This piece bridges two posts over a sewer crawler and takes the hoist's eye bolt in its top. The posts' inner faces stand 110 mm apart, and each post is 25 mm wide. From each side two M4 screws reach 10 mm in, on the centre line, 9 and 39 mm below the top face. The eye bolt is M8 with a thread 13 mm long and a 20 mm collar, and sits in the middle. A lifting carrier rises underneath to 49.5 mm below the top face. The front face has an M4 accessory hole, 29 mm to the crawler's left of the middle and 18 mm below the top face, blanked by a countersunk screw 8 mm long. The proof load is 1,000 N straight up. The piece gets wet and is knocked about; 30 are made a year.

One length of 6061 flat bar, 25 x 50 mm, is sawn, milled to 48 mm high, faced to 110 mm, tapped and anodised. Left at 50 mm it would foul the carrier by 0.5 mm. The 25 mm width matches the posts and gives the eye's 20 mm collar a full seat.

The height comes from the end screws, not from strength. With 30 mm between them the frame's corners resist racking, and 48 mm covers both while still clearing the carrier by 1.5 mm. Bending is slight: 1,000 N x 110 / 4 = 27.5 N m, about 4 MPa beside the eye bolt's hole. Each end screw takes 250 N.

The M8 thread is 16 mm deep, so the bolt's collar seats before its end touches bottom. The end threads are 12 mm deep for the same reason. A countersunk M4 accessory hole sits in the front face.

CAD program (CadQuery, mm):

```python
"""Crosspiece."""

import cadquery as cq

PITCH = {1.6: 0.35, 2: 0.4, 2.5: 0.45, 3: 0.5, 4: 0.7, 5: 0.8, 6: 1, 8: 1.25}
CLEAR = {1.6: 1.8, 2: 2.4, 2.5: 2.9, 3: 3.4, 4: 4.5, 5: 5.5, 6: 6.6, 8: 9}
SUNK_HEAD = 2.24  # ISO 10642 head, in diameters
HULL_HALF = 55
BAR_W = 25
CROSS_H = 48
CROSS_SCREW_DROPS = (9, 39)
BLANK_SCREW_AT = (29, -18)


def on_face(body, face, points):
    return body.faces(face).workplane(origin=(0, 0, 0)).pushPoints(points)


def tap(body, face, points, m, depth):
    """A blind thread, with its core hole two pitches deeper."""
    pitch = PITCH[m]
    core = round((m - pitch) * 20 + 0.01) / 20 if m != 8 else 6.8
    body = on_face(body, face, points).hole(m, depth)
    return on_face(body, face, points).hole(core, depth + 2 * pitch)


def countersink(body, face, points, m, depth):
    return on_face(body, face, points).cskHole(CLEAR[m], SUNK_HEAD * m, 90, depth)


cross = cq.Workplane("XY").box(2 * HULL_HALF, BAR_W, CROSS_H).translate((0, 0, -CROSS_H / 2))
cross = tap(cross, ">Z", [(0, 0)], 8, 16)
for side in (">X", "<X"):
    cross = tap(cross, side, [(0, -drop) for drop in CROSS_SCREW_DROPS], 4, 12)
cross = tap(cross, "<Y", [BLANK_SCREW_AT], 4, 9.5)  # accessory hole, blanked by a screw
cross = countersink(cross, "<Y", [BLANK_SCREW_AT], 4, 2.5)

result = cross
```
